We need 400 hollow rods a year for an electric cylinder: each carries 12 kN, push and pull, from a piston to a rod end whose shoulders stand 259 mm apart. Both neighbours enter the rod with a nipple that has a 33.96 mm pilot, 3.5 mm long, and then an M33 x 1.5 thread, ending 20 mm in at the piston and 17 mm in at the front. Outside, the rod slides at 100 mm/s through a 40.00 mm graphite-plugged bronze bush and a wiper, in dust and splashes; inside, a 29.7 mm plastic sleeve on the tip of a ball screw runs between 25 and 232 mm from the front end, and 7 mm past either at the end stops.

The sleeve sets the bore at 30 mm and the bush sets the outside, so the rod is a honed 42CrMo4 tube, turned at the ends. It is ground to 39.92 mm and hard chromed 0.02 mm thick. That makes 39.96 mm, with 0.04 mm of play in the bush and a surface that stands up to grit and the wiper.

Both ends are alike, so the rod can't be fitted the wrong way round. Each has a 34 mm pilot bore 5 mm deep, then the M33 x 1.5 thread to 21 mm, deeper than the longer nipple, and clearance at 31.5 mm to 25 mm, where the sleeve's normal run begins.

The end faces are the tightest section. After the chamfers they measure 35 to 38.9 mm across, 227 mm², so 12 kN presses with 53 MPa, little for this steel.

The part in CadQuery (millimetres):

```python
"""Rod."""

import cadquery as cq

STROKE = 200
SPARE = 5
LEAD_IN = 0.5
FINE = 1.5
BUSH_L = 20
BUSH_AT = 1
FRONT_BUFFER_T = 8
ROD_D, ROD_PLAY, ROD_BORE, ROD_OUT = 40, 0.08, 30, 31  # the play leaves room for 0.02 of chrome
ROD_M, ROD_PILOT_D, ROD_PILOT_DEEP, ROD_THREAD_DEEP, ROD_CORE_DEEP = 33, 34, 5, 21, 25  # both ends alike
ROD_SEAT_L = 6
WELL_AT = BUSH_AT + BUSH_L
PISTON_X = WELL_AT + FRONT_BUFFER_T + SPARE + STROKE - ROD_SEAT_L
ROD_L = ROD_OUT + PISTON_X


def room(*outline):
    """What a boring bar takes out, from the (diameter, z) corners of its wall."""
    corners = [(0, outline[0][1]), *outline, (0, outline[-1][1])]
    return (
        cq.Workplane("XZ")
        .polyline([(d / 2, z) for d, z in corners])
        .close()
        .revolve(360, (0, 0, 0), (0, 1, 0))
    )


ROD_CORE_D = ROD_M - FINE
ROD_MOUTH = [(ROD_PILOT_D + 2 * LEAD_IN, 0), (ROD_PILOT_D, LEAD_IN), (ROD_PILOT_D, ROD_PILOT_DEEP)]

socket = [*ROD_MOUTH, (ROD_M, ROD_PILOT_DEEP), (ROD_M, ROD_THREAD_DEEP), (ROD_CORE_D, ROD_THREAD_DEEP), (ROD_CORE_D, ROD_CORE_DEEP)]

rod = (
    cq.Workplane("XY")
    .circle((ROD_D - ROD_PLAY) / 2)
    .extrude(ROD_L)
    .edges("%CIRCLE")
    .chamfer(LEAD_IN)
    .faces(">Z")
    .workplane()
    .hole(ROD_BORE)
    .cut(room(*socket))
    .cut(room(*[(d, ROD_L - z) for d, z in socket]))
)

result = rod
```
